- Job: the fixed core of an outer-rotor fan motor. It holds bearings and stator, takes the torque and closes the electronics housing.
- Datum: joint face with that housing, z = 0; the wheel is at -z.
- Motor plate: lies on z = 0; opening 220 mm, six M10 screws on a 240 mm circle, two of them on the x axis, reaching 13 mm down.
- Housing: 218 mm across, four M4 at (±71, ±76), with a seal between.
- Bearings, 42 mm outside: z = -28 to -15 (locating), and -139 to -127 with a 2.5 mm spring above it.
- End cover: 42 mm, pressed in above the locating bearing at z = -13 to -6; it shuts the bore off from the electronics.
- Stator: bore 48 mm, z = -115 to -45. Above it the winding's links reach z = -30, and the thermal switch on them z = -27.5.
- Rotor rim: 130/136 mm, ends at z = -21, turning. Splash must stay out and condensate get out.
- Motor leads: 12 mm passage at (0, 43), with about 10 mm of room under z = 0.
- 7.2 N·m; about 150 W of motor heat; IP54.
- 3,000 a year.

One casting keeps both bearings and the stator on one axis and gives the heat an unbroken path, so I die-cast it in A380 and turn the seats in the same part.

- Tube: 48.06 mm outside where the stator is pressed on, with a 2 mm shoulder to stop it. The first 20 mm are 47.9 mm, so the stack starts freely. The thinnest wall is 1.7 mm, at the lower bearing's O-ring groove.
- Bearing seats: 42.01 mm, with grooves for O-rings that stop the rings creeping, and one for the locating bearing's circlip.
- Rim: two lips reach 6 mm past the rotor's edge with at least 1.6 mm of air on each side. They block splash without rubbing.
- Heat: 24 ribs, 2 mm thick, under the flange.
- Top: a dish 13 mm deep for the leads, over a 3.5 mm floor, and a seal groove 1.6 mm deep.
- Lugs: 15 mm deep, so the M10 screws get 13 mm of thread in aluminium.

The part in CadQuery (millimetres):

```python
"""Stator carrier."""

from math import radians, tan
import cadquery as cq

MOTOR_Z = 285
MOTOR_PCD = 240
MOTOR_SCREWS = 6
CUP_R = 65
CUP_T = 3
BEARING_D = 42
BEARING_W = (12, 13)
BEARING_Z = (146, 257)
BEARING_SEAT = BEARING_D + 0.01
BORE_GROOVE_D = 44.5
BORE_GROOVE_W = 1.85
CORD_Z = [z + w / 2 for z, w in zip(BEARING_Z, BEARING_W)]
CIRCLIP_Z = BEARING_Z[1] + BEARING_W[1]
BORE_GROOVES = [*(z - BORE_GROOVE_W / 2 for z in CORD_Z), CIRCLIP_Z]
SPRING_L = 2.5
STACK_Z = 170
STACK_L = 70
STACK_BORE = 48
STACK_PRESS = 0.06
STOCK, DISH_R, DISH, FLOOR_T, RIM_T, BOSS_TOP, RIB_DEPTH, CARRIER_RIBS, LUG_D, LUG_T = 0.5, 90, 13, 3.5, 5.5, 6, 27, 24, 18.5, 15
SEAL_W = 3.5
SEAL_DEPTH = 1.6
SEAL_PLAY = 0.7
LEAD_HOLE = 12
LEAD_AT = (0, 43)
TUBE_END, UPPER_SEAT = (z - MOTOR_Z for z in BEARING_Z)
LOWER_SEAT, STACK_SEAT = TUBE_END + BEARING_W[0] + SPRING_L, STACK_Z + STACK_L - MOTOR_Z
PILOT_D, PILOT_L, LEAD_IN, LEAD_IN_L = STACK_BORE - 0.1, 20, 0.4, 1
# ribs and webs: centre x, length, width
LUG_WEB, LUG_RIB = (-8, 16, LUG_D - 1), (-13, 14, 3.5)
COOLING_RIB, GUSSET = (89.5, 35, 2), (43, 38, 2.5)
WAIST = (18, (LOWER_SEAT + UPPER_SEAT) / 2)
TAPS = {3: (2.5, 7.5, 9.5), 4: (3.3, 9.2, 10.5)}  # blind threads: core drill, depth of thread, depth of hole
RIM_R = 109
DRUM_R = 97
WALL = 3
DRAFT = 1.5
GLAND_FACE = 84
GLAND_ROOM = [(60.5, 40), (60.5, GLAND_FACE - 5.5)]


def both(points):
    """Points on the right, and their mirror images on the left."""
    return [*points, *((-x, y) for x, y in reversed(points))]


HOUSING_SCREWS = cq.Workplane("XY").pushPoints(both([(71, 76), (71, -76)]))
MOTOR_HOLES = cq.Workplane("XY").polarArray(MOTOR_PCD / 2, 0, 360, MOTOR_SCREWS)


def placed(body, spots):
    """Copies of the body at all the spots."""
    return spots.eachpoint(lambda loc: body.val().moved(loc))


def drafted(rib, start, end, draft=DRAFT):
    """The rib's rectangle at height start, growing by the draft on its way up to height end."""
    x, length, width = rib
    height = end - start
    grow = 2 * height * tan(radians(draft))
    top = cq.Plane(origin=(x, 0, end), xDir=(1, 0, 0), normal=(0, 0, -1))
    return cq.Workplane(top).rect(length + grow, width + grow).extrude(height, taper=draft)


def post(d, start, end, draft=DRAFT):
    """A round boss or core pin of diameter d at height start."""
    return turned([(0, start), (d / 2, start), (d / 2 + abs(end - start) * tan(radians(draft)), end), (0, end)])


def turned(profile):
    """A body of revolution from corners (r, z) or (r, z, fillet)."""
    s = cq.Sketch().polygon([c[:2] for c in [*profile, profile[0]]])
    for r, z, radius in (c for c in profile if len(c) == 3):
        s = s.reset().vertices(cq.selectors.NearestToPointSelector((r, z, 0))).fillet(radius)
    return cq.Workplane("XZ").placeSketch(s.reset()).revolve(360, (0, 0, 0), (0, 1, 0))


def mouth_block(grow):
    """The outline of the housing's mouth, as deep as the gasket's groove."""
    (x, y0), (_, y1) = GLAND_ROOM
    side = 2 + grow
    gland = (
        cq.Workplane("XY", origin=(0, (y0 + y1) / 2, -SEAL_DEPTH))
        .rect(2 * (x + side), y1 - y0 + 2 * side)
        .extrude(STOCK + SEAL_DEPTH)
        .edges("|Z")
        .fillet(4 + grow)
    )
    return (
        cq.Workplane("XY", origin=(0, 0, -SEAL_DEPTH))
        .circle(DRUM_R - WALL + 1 + grow)
        .extrude(STOCK + SEAL_DEPTH)
        .union(gland)
    )


def seal_band(play=0):
    """The band round the housing's mouth on which its gasket lies."""
    return mouth_block(SEAL_W + play).cut(mouth_block(-play))


def carrier_outside():
    """The carrier as cast, before its dish is taken out: flange, labyrinth rings, bearing tube, ribs and lugs."""
    under, seat, tube = -DISH - FLOOR_T, BEARING_D / 2, STACK_BORE / 2
    lip, inner_lip = CUP_R + CUP_T + 2, CUP_R - 2
    body = turned([(0, STOCK), (RIM_R, STOCK), (RIM_R - 0.2, -RIM_T, 1), (DISH_R + 2.5, -RIM_T, 1),
                   (DISH_R - 0.5, under, 3), (lip + 3.1, under, 1), (lip + 2.5, -RIB_DEPTH), (lip, -RIB_DEPTH), (lip - 0.6, under, 1),
                   (inner_lip + 0.6, under, 1), (inner_lip, -RIB_DEPTH), (inner_lip - 2.5, -RIB_DEPTH), (inner_lip - 3.1, under, 1),
                   (tube + 2.5, under, 3), (tube + 2, STACK_SEAT - STOCK), (tube + 1.1, STACK_SEAT - STOCK), (tube + 0.3, TUBE_END - STOCK),
                   (seat - 0.3, TUBE_END - STOCK), (seat - 0.8, LOWER_SEAT - STOCK), (seat - 1.8, LOWER_SEAT - STOCK), WAIST, (0, WAIST[1])])
    cooling = cq.Workplane("XY").polarArray(0, 0, 360, CARRIER_RIBS)
    gussets = cq.Workplane("XY").polarArray(0, 0, 360, MOTOR_SCREWS)
    return (
        body
        .union(placed(drafted(COOLING_RIB, 2 - RIB_DEPTH, -4), cooling))
        .union(placed(drafted(GUSSET, 2 - RIB_DEPTH, -DISH - 1, 2), gussets))
        .union(placed(post(LUG_D, -LUG_T, STOCK), MOTOR_HOLES))
        .union(placed(drafted(LUG_WEB, 0.5 - RIM_T, STOCK, 2), MOTOR_HOLES))
        .union(placed(drafted(LUG_RIB, 1 - LUG_T, -1), MOTOR_HOLES))
        .union(placed(post(8, -DISH, -1, 2), HOUSING_SCREWS))
    )


def carrier_room():
    """What the upper die half forms: the dish, the gasket's groove, the upper bearing pocket and the cored holes."""
    seat = BEARING_D / 2
    dish = turned([(0, STOCK), (DISH_R, STOCK), (DISH_R - 3, -DISH, 1.5), (seat + 4.5, -DISH, 1.5), (seat + 4, -BOSS_TOP), (seat - 0.3, -BOSS_TOP),
                   (seat - 0.9, UPPER_SEAT + STOCK), (seat - 1.8, UPPER_SEAT + STOCK), WAIST, (0, WAIST[1])])
    return (
        dish
        .union(post(LEAD_HOLE, -DISH - FLOOR_T, -DISH, 5).translate((*LEAD_AT, 0)))
        .union(placed(post(6.6, -LUG_T, STOCK, 2.5), MOTOR_HOLES))
        .union(seal_band(SEAL_PLAY))
    )


def tapped(d):
    core, thread, depth = TAPS[d]
    return turned([(0, 0), (d / 2, 0), (d / 2, -thread), (core / 2, -thread), (core / 2, -depth), (0, -depth - core / 2 * tan(radians(20)))])


seat, pilot, tube = BEARING_SEAT / 2, PILOT_D / 2, (STACK_BORE + STACK_PRESS) / 2

# the casting, faced at the flange and at the end of the tube
carrier = (
    carrier_outside()
    .cut(carrier_room())
    .intersect(cq.Workplane("XY", origin=(0, 0, TUBE_END)).rect(300, 300).extrude(-TUBE_END))
)

# the seat of the stack
carrier = carrier.cut(
    turned([(pilot - LEAD_IN, 0), (pilot, LEAD_IN_L), (pilot, PILOT_L), (tube, PILOT_L + LEAD_IN_L), (tube, STACK_SEAT - TUBE_END),
            (tube + 5, STACK_SEAT - TUBE_END), (tube + 5, 0)]).translate((0, 0, TUBE_END))
)

# the bearing seats and their grooves
for mouth, lead, floor in ((TUBE_END, LEAD_IN_L, LOWER_SEAT), (-BOSS_TOP, -LEAD_IN_L, UPPER_SEAT)):
    carrier = carrier.cut(turned([(0, mouth), (seat + LEAD_IN, mouth), (seat, mouth + lead), (seat, floor), (0, floor)]))
for z in BORE_GROOVES:
    carrier = carrier.cut(
        cq.Workplane("XY", origin=(0, 0, z - MOTOR_Z)).circle(BORE_GROOVE_D / 2).extrude(BORE_GROOVE_W)
    )

# the screw holes
motor_hole = cq.Workplane("XY").circle(10 / 2).extrude(-2 * LUG_T)
result = carrier.cut(placed(motor_hole, MOTOR_HOLES)).cut(placed(tapped(4), HOUSING_SCREWS))
```
